We want a wheel that holds a rotary switch at three settings, 45° apart, and also ends its travel. It should not rest between settings.

From the axis: two opposite steel pins, 1.5 mm in diameter, are sprung inward along 0° and 180°. At rest their centres stand at a radius of 7.8 mm, with 13 N each; the force grows by 3.7 N/mm, and they may move out 2.3 mm. The pins sit in forks 4.8 mm wide, astride the wheel.

Turning is clockwise from the first setting. Fixed stop faces lie 1.5 mm beyond the radial lines at 135° and 45°, and opposite, from a radius of 9.5 mm outward. Bosses begin at 12.4 mm. The stops must bear 2.5 N m.

A plastic hub will be moulded through the wheel, with 13.6 mm shoulders and a 6.1 mm square socket inside. Life is 100,000 operations, greased; 100,000 wheels a year.

Small pins on sharp crests set the material. On a crest the pin presses with about 21 N on a 4 mm line; with radii of 0.3 and 0.75 mm, steel sees roughly 900 MPa. Plastic would yield, so the wheel is hardened sintered steel. The whole outline lies on one level, which suits pressing, and needs no machining.

Six notches and the two stop arms share eight places 45° apart, and the notches lie in opposite pairs, so both pins seat together. The flanks meet the pin at 33° when seated. Their convex radius of 10 mm keeps that angle nearly constant up to the crest, so the pull toward a notch stays strong. The crests are rounded to only 0.3 mm, which leaves little to balance on.

Two arms, 3 mm wide, reach 11.8 mm and clear the bosses by 0.5 mm at the corners. They share the stop load at 118 N each.

The wheel is 4 mm thick for the 4.8 mm forks. An 8.6 mm square bore with 1.5 mm corners drives the hub and leaves about 1.2 mm of plastic round the socket.

The part in CadQuery (millimetres):

```python
"""Star wheel. Z runs along the axis toward the operator, from the open front of the housing round the wheel; the wheel's front face lies 2.45 mm inside. Pointed teeth under thin rollers: it can balance only on a crest, with all contacts open."""

from math import atan2, cos, degrees, radians, sin, sqrt
import cadquery as cq

RUN = 0.3
INDEX, DECKS = 45, 3  # degrees between positions; one deck closes at each
TRAVEL = INDEX * (DECKS - 1)
CREST_R = 0.3
FLANK_R = 10
RAMP = 33
WHEEL_W = 4
WHEEL_BORE = 8.6
ARM_W, ARM_R, ARM_AT = 3, 11.8, 90 + TRAVEL / 2  # the wheel's two stop arms
ROLLER_D = 1.5
ROLLER_X = 7.8
SLIDER_W = 8.6
DETENT_DEPTH = SLIDER_W + RUN


def polar(radius, angle):
    return radius * cos(radians(angle)), radius * sin(radians(angle))


def on_flank(angle):
    """How far out the flank of a tooth crosses the ray at this angle from the valley."""
    centre = cq.Vector(ROLLER_X, 0) - cq.Vector(polar(FLANK_R + ROLLER_D / 2, -RAMP))
    along = centre.dot(cq.Vector(polar(1, angle)))
    return along + sqrt(FLANK_R ** 2 - centre.Length ** 2 + along ** 2)


seat = cq.Vector(ROLLER_X, 0) - cq.Vector(polar(ROLLER_D / 2, -RAMP))
seat_at = degrees(atan2(seat.y, seat.x))
valley = ROLLER_X - ROLLER_D / 2 / cos(radians(RAMP))
crest, mid_flank = on_flank(INDEX / 2), on_flank(INDEX / 4)

teeth = cq.Workplane("XY").moveTo(valley, 0)
for at in range(0, 360, INDEX):
    teeth = (
        teeth.lineTo(*polar(seat.Length, at + seat_at))
        .threePointArc(polar(mid_flank, at + INDEX / 4), polar(crest, at + INDEX / 2))
        .threePointArc(polar(mid_flank, at + INDEX * 3 / 4), polar(seat.Length, at + INDEX - seat_at))
        .lineTo(*polar(valley, at + INDEX))
    )

star = (
    cq.Sketch()
    .face(teeth.close().val())
    .rect(2 * ARM_R, ARM_W, angle=ARM_AT)
    .clean()
    .vertices()
    .filter(lambda v: abs(v.Center().Length - seat.Length) > 0.01)
    .fillet(CREST_R)
    .reset()
)

bottom = -(DETENT_DEPTH + WHEEL_W) / 2
bore = (
    cq.Workplane("XY", origin=(0, 0, bottom))
    .rect(WHEEL_BORE, WHEEL_BORE)
    .extrude(WHEEL_W)
    .edges("|Z")
    .fillet(1.5)
)
wheel = (
    cq.Workplane("XY", origin=(0, 0, bottom))
    .placeSketch(star)
    .extrude(WHEEL_W)
    .cut(bore)
)

result = wheel
```
